- Passes the thrust of a steriliser's door plate to the beam in front of it, and sets the distance between them.
- Datum: the plate's front face, on its axis; plus is toward the chamber.
- The plate has a pocket 30.2 mm wide and 14 mm deep. A spherical washer pair lies on its floor: 30 mm across, 9.6 mm thick, bores 17 and 19. The plate must tilt by about half a degree.
- A 2 mm ring with a 17 mm hole is screwed over the pocket and must keep the stud in.
- The beam has an M16 x 2 thread right through, from -16 to -63 mm. A 16 mm long set screw locks the stud from the front.
- Adjusted from the front, through that thread.
- Thrust: 35 kN at 3 bar, 74 kN in a burst test. Warm and damp.
- 300 a year.

The stud is a short column with a collar, so it is turned from bar. Its shank is thinnest at the 13 mm thread relief: 35,000 / 133 mm² = 263 MPa. That would make 304 stainless yield. 17-4PH carries it, and the 555 MPa of the burst test, without rusting.

The collar is 29.6 mm across and fits the pocket. It lies against the washers at 8.4 mm and stops 0.2 mm inside the plate's face, behind the retaining ring. A 16 mm nose centres the washers and ends 3 mm short of the pocket's floor, so the thrust always goes through the spherical seat.

The collar is 8.2 mm thick, because the washers press on it about 4 mm outside the shank: 35,000 × 4 / (π × 16 × 8.2² / 6) = 250 MPa, and 530 MPa in the burst test. A pocket 14 mm deep has room for only 4.2 mm. That would mean 950 MPa, and 2,000 MPa in the burst test, and even the hardest 17-4PH yields at about 1,170 MPa. So the plate's designer is asked for a pocket 18 mm deep, which the plate's 33 mm at the centre allows. The stud fits only that pocket: in one of 14 mm the collar would stand 3.8 mm out of the plate, and the ring couldn't be screwed down.

The M16 shank reaches -43 mm, which puts 27 mm of it in the beam and leaves room for the set screw. A slot 3 mm wide and 3 mm deep in its end takes a screwdriver. One turn moves the plate 2 mm.

The model, in OpenSCAD:

```openscad
// Centre stud.

$fn = 96;
eps = 0.01;

SEAT_H = 9.6;
SEAT_DEEP = 18;  // the pocket asked of the plate, with room for a collar 8.2 mm thick
STUD = [[7, 15], [8, 14], [8, SEAT_DEEP - SEAT_H], [14.8, SEAT_DEEP - SEAT_H], [14.8, 0.2], [8, 0.2], [8, -41.5], [6.5, -43]];
STUD_RELIEF = [6.5, -5.5, -2.5];  // radius, z0, z1
STUD_SLOT = 3;
STUD_END = STUD[len(STUD) - 1][1];


// A closed section, revolved about z.
module ring(section) {
    rotate_extrude() polygon(section);
}

module shaft(outline, groove) {
    r = groove[0];
    z0 = groove[1];
    z1 = groove[2];
    difference() {
        ring(concat([[0, outline[0][1]]], outline, [[0, outline[len(outline) - 1][1]]]));
        ring([[r, z0], [r + 5, z0], [r + 5, z1], [r, z1]]);
    }
}


difference() {
    shaft(STUD, STUD_RELIEF);
    // for the screwdriver that sets the plate's distance from the beam
    translate([-STUD_SLOT / 2, -10, STUD_END - eps])
        cube([STUD_SLOT, 20, STUD_SLOT + eps]);
}
```
